An outdoor equipment cabinet has a welded steel frame with two side frames. Near the rear, a cross member must tie them together and hold the upper edge of the electrical panel.

- The side frames' inner faces are 1,182 mm apart. The member is welded between them.
- Datum: the middle of the span, at the member's mid-height.
- The panel is a 2 mm sheet that lies flat against the member's rear face. It has clearance holes for M5 screws at x = ±180 and ±440 mm, at height 0.
- The screws go in from the rear. Nobody can reach behind the panel to hold a nut.
- The wired panel weighs about 16 kg. Assume that this member carries all of it.
- Air inside is 0 to 45 °C and sometimes damp.
- 100 a year.

The member is a beam with a flat rear face, welded into a steel frame, so I saw it from 40 × 40 × 2 square tube in S235. Its ends are cut square at 1,182 mm.

With all 160 N at mid-span the moment is 160 × 1.182 / 4 = 47 N m. The tube's section modulus is 3,670 mm³, so the stress is 13 MPa and the sag about 0.4 mm. Strength doesn't decide the size.

A 2 mm wall holds only two and a half turns of an M5 thread, and the inside can't be reached. The rear face therefore has four 7 mm holes for blind rivet nuts, at ±180 and ±440 mm. Each has a 0.5 mm countersink, so the nut's small head sits flush and the panel lies flat. The holes are at mid-height, where bending under the panel's weight hardly stresses the wall. They are drilled in a jig, and the tube is powder coated with the frame.

The model, in CadQuery:

```python
"""Shoulder beam. It runs along z from the middle of one end, so the brief's datum is at z = 591; x points to the rear and y up."""

import cadquery as cq

WALL = 2
TUBE = 40
SIDE_X = 591
PANEL_SCREWS_X = (-440, -180, 180, 440)
RIVET_NUT = {4: (6, 4.7, 5.5, 10), 5: (7, 5.6, 6.4, 11.9), 6: (9, 7.2, 7.4, 13.9)}  # hole, neck's bore, where the thread begins and ends
LEAD_IN = 0.5


def nut_holes(body, d, plane, places):
    """Holes in a tube's wall for rivet nuts, whose small heads are sunk flush."""
    hole = RIVET_NUT[d][0]
    return body.copyWorkplane(plane).pushPoints(places).cskHole(hole, hole + 2 * LEAD_IN, 90, depth=TUBE / 2)


def tube(w, h, wall, length):
    """Box section along z from 0, w along x."""
    return (
        cq.Workplane("XY")
        .rect(w, h)
        .extrude(length)
        .edges("|Z")
        .fillet(wall)
        .cut(cq.Workplane("XY").rect(w - 2 * wall, h - 2 * wall).extrude(length))
    )


def cross_tube(half, panel=False):
    body = tube(TUBE, TUBE, WALL, 2 * half)
    if panel:
        rear = cq.Workplane("YZ", origin=(TUBE / 2, 0, half))
        body = nut_holes(body, 5, rear, [(0, x) for x in PANEL_SCREWS_X])
    return body


result = cross_tube(SIDE_X, panel=True)
```
